Work is packed on this carrier outside the furnace, brought in on a stacker's blade 140 mm wide, and set down for the whole heat. It then rests on two rails, each 6 mm thick and 760 mm long, centred 88 mm either side of the middle, with their tops 90 mm below the axis of a basket of 420 mm bore. It bears 100 kg, spread evenly, at up to 950 °C in protective gas, must hold a load 250 × 650 mm and keep loose parts from rolling off, and goes through one heating and cooling a day; 15 are needed a year.

Creep decides the thickness. At 950 °C stainless 310 stretches 1 % in 1,000 hours at about 6 N/mm². With 1 kN spread over the whole 300 × 760 mm, the 62 mm overhang beyond each rail bends the floor with 8.4 Nmm per mm of length, and the middle sees nearly the same. In 4 mm plate that is 6 × 8.4/16 = 3.2 N/mm². But a load of 250 × 650 mm lies mostly between the rails, and bends the middle with 1,000/(250 × 650) × (125 × 88 − 125²/2) = 19.6 Nmm per mm. In 4 mm plate that would be 6 × 19.6/16 = 7.4 N/mm², 1.4 too much, and the floor would sag. So the sheet is 6 mm thick, which brings the stress down to 6 × 19.6/36 = 3.3 N/mm².

The plan size of 300 × 760 mm covers the rails' full length and leaves room round the load. The bottom corners lie 175 mm from the basket's axis, 35 clear of its wall.

All four edges are folded up to 35 mm, which keeps parts in and stiffens the rim. The corners are relieved and left open: the folds don't collide, and there is no corner weld to crack under daily heating. Each corner leaves a gap of 8.5 mm, so loose parts small enough to pass it must lie in a dish of their own inside the tray.

CAD program (OpenSCAD, mm):

```openscad
// Charge tray. Is filled outside, carried in on a stacker's blade and set down on the rails, so that nothing slides under load
// The origin is the middle of its underside, 90 below the basket's axis; Y runs along the rails, and Z up.

$fn = 96;

CHARGE_TRAY_W = 300;
CHARGE_TRAY_L = 760;
CHARGE_TRAY_H = 35;
CHARGE_TRAY_T = 6;  // keeps the floor from creeping between the rails
eps = 0.01;

// Upright profile w wide and h high, its two lower corners rounded to r.
module trough(w, h, r) {
    hull() {
        for (x = [r - w / 2, w / 2 - r])
            translate([x, r]) circle(r);
        translate([-w / 2, r]) square([w, h - r]);
    }
}

// Sheet t thick, folded up at both sides of span with inside radius r, length long.
module folded(span, deep, t, r, length) {
    linear_extrude(length, center = true)
        difference() {
            trough(span, deep, r + t);
            translate([0, t]) trough(span - 2 * t, deep - t + eps, r);
        }
}

// A sheet with its four edges folded up on a radius of t; the corners are relieved.
module pan(w, h, deep, t) {
    rotate([90, 0, 0]) folded(w, deep, t, t, h - 4 * t);
    rotate([90, 0, 90]) folded(h, deep, t, t, w - 4 * t);
}

pan(CHARGE_TRAY_W, CHARGE_TRAY_L, CHARGE_TRAY_H, CHARGE_TRAY_T);
```
